Please design the roller on which an underwater crawler stands inside its rubber tracks. Each machine has ten, two of which only carry the belt's upper run, so 600 a year.

The belt's inner face carries a row of guide lugs along its middle, 34 wide and 20 high, which must pass the roller freely. The roller's axis lies 44 from the belt. A standing axle carries it: 25.4 thick in the middle, with 20 mm journals that begin 33.8 from the roller's middle. Bearings are two 6204 (20 × 47 × 14), held by DIN 472 circlips, with a 20 × 47 × 10 mud seal outside each. The supports leave 157 between them. The inside is filled with oil through an M8 × 1 taper plug.

When the machine climbs over a stone, one roller may carry 2.6 kN, under silt and 3 bar of water.

Because the outer rings turn with the roller, both seats are bored to M7 for a press fit. Each end repeats the same row: shoulder at 34 mm from the middle, bearing, circlip groove at 48, seal, and the end at 62.

The two treads run from 20 to 62 mm. Their middle, at 41, is also the bearing's middle, so the load goes straight down and hardly bends the waist. That lets the waist be slim: 43 mm over a 32 mm bore, a 5.5 mm wall. The groove it forms, 40 wide and 22.5 deep, clears the guide lugs by 3 mm at each side and 2.5 in depth. The bore leaves room for oil round the 25.4 mm axle, and the plug sits in the waist, away from the belt.

C45 gives the treads more hardness than mild steel against grit. The outside is 88 mm, a light cut from 88.9 mm bar, and the part is turned from its two ends.

CAD program (build123d, mm):

```python
"""Roller."""

import math
from build123d import *

OIL_PLUG = 8
X = Vector(1, 0, 0)
ROLLER_D, ROLLER_W, ROLLER_WAIST = 88, 124, (43, 40)
WHEEL_BEARING, WHEEL_SEAT = (20, 47, 14), 34  # 6204: bore, outside, width; its shoulder from the wheel's middle
CLIP_GROOVE = (49.5, 1.85)
CLIP_AT = WHEEL_SEAT + WHEEL_BEARING[2]
WHEEL_FIT = -0.012


def rounded_path(points, radii, closed=False):
    """The edges of a line through points, with a radius at each corner."""
    ends, edges = [], []
    for k, (p, r) in enumerate(zip(points, radii)):
        if not r:
            ends.append((p, None, p))
            continue
        a, b = (points[k - 1] - p).normalized(), (points[(k + 1) % len(points)] - p).normalized()
        half = math.acos(a.dot(b)) / 2
        ends.append((p + a * r / math.tan(half), p + (a + b).normalized() * (r / math.sin(half) - r), p + b * r / math.tan(half)))
    for k, (first, middle, last) in enumerate(ends):
        if middle is not None:
            edges.append(Edge.make_three_point_arc(first, middle, last))
        following = ends[(k + 1) % len(ends)][0]
        if (closed or k + 1 < len(ends)) and (following - last).length > 1e-6:
            edges.append(Edge.make_line(last, following))
    return edges


def outline(*corners):
    """A face through corners (x, y) or (x, y, radius)."""
    if sum(a[0] * b[1] - a[1] * b[0] for a, b in zip(corners, corners[1:] + corners[:1])) < 0:
        corners = corners[::-1]
    return Face(Wire(rounded_path([Vector(*c[:2]) for c in corners], [c[2] if len(c) > 2 else 0 for c in corners], True)))


def section(*corners):
    """The half section of a round piece about z, through corners (diameter, z) or (diameter, z, chamfer)."""
    points, cut = [Vector(c[0] / 2, c[1]) for c in corners], []
    for k, (p, c) in enumerate(zip(points, corners)):
        cut += [p + (q - p).normalized() * c[2] for q in (points[k - 1], points[(k + 1) % len(points)])] if len(c) > 2 else [p]
    return Plane.XZ * outline(*[(p.X, p.Y) for p in cut])


def rod(d, at, along, length):
    return Solid.make_cylinder(d / 2, length, Plane(origin=at, z_dir=along))


def cut(*tools):
    """Takes solids out of the piece that is being built."""
    add(list(tools), mode=Mode.SUBTRACT)


def wheel_bore():
    """A seat for a 6204 bearing, its circlip and its seal at each end, with room for the axle and the oil between."""
    seat, (groove, width) = WHEEL_BEARING[1] + WHEEL_FIT, CLIP_GROOVE
    end = [(seat, ROLLER_W / 2, 0.8), (seat, CLIP_AT + width), (groove, CLIP_AT + width), (groove, CLIP_AT), (seat, CLIP_AT), (seat, WHEEL_SEAT), (32, WHEEL_SEAT)]
    return end + [(d, -z, *edge) for d, z, *edge in end[::-1]]


end, (waist, gap) = ROLLER_W / 2, ROLLER_WAIST
with BuildPart() as roller:
    revolve(section((ROLLER_D, -end, 2), (ROLLER_D, -gap / 2), (waist, -gap / 2), (waist, gap / 2), (ROLLER_D, gap / 2), (ROLLER_D, end, 2), *wheel_bore()), Axis.Z)
    cut(rod(OIL_PLUG, (0, 0, 0), X, ROLLER_D))

result = roller.part
```
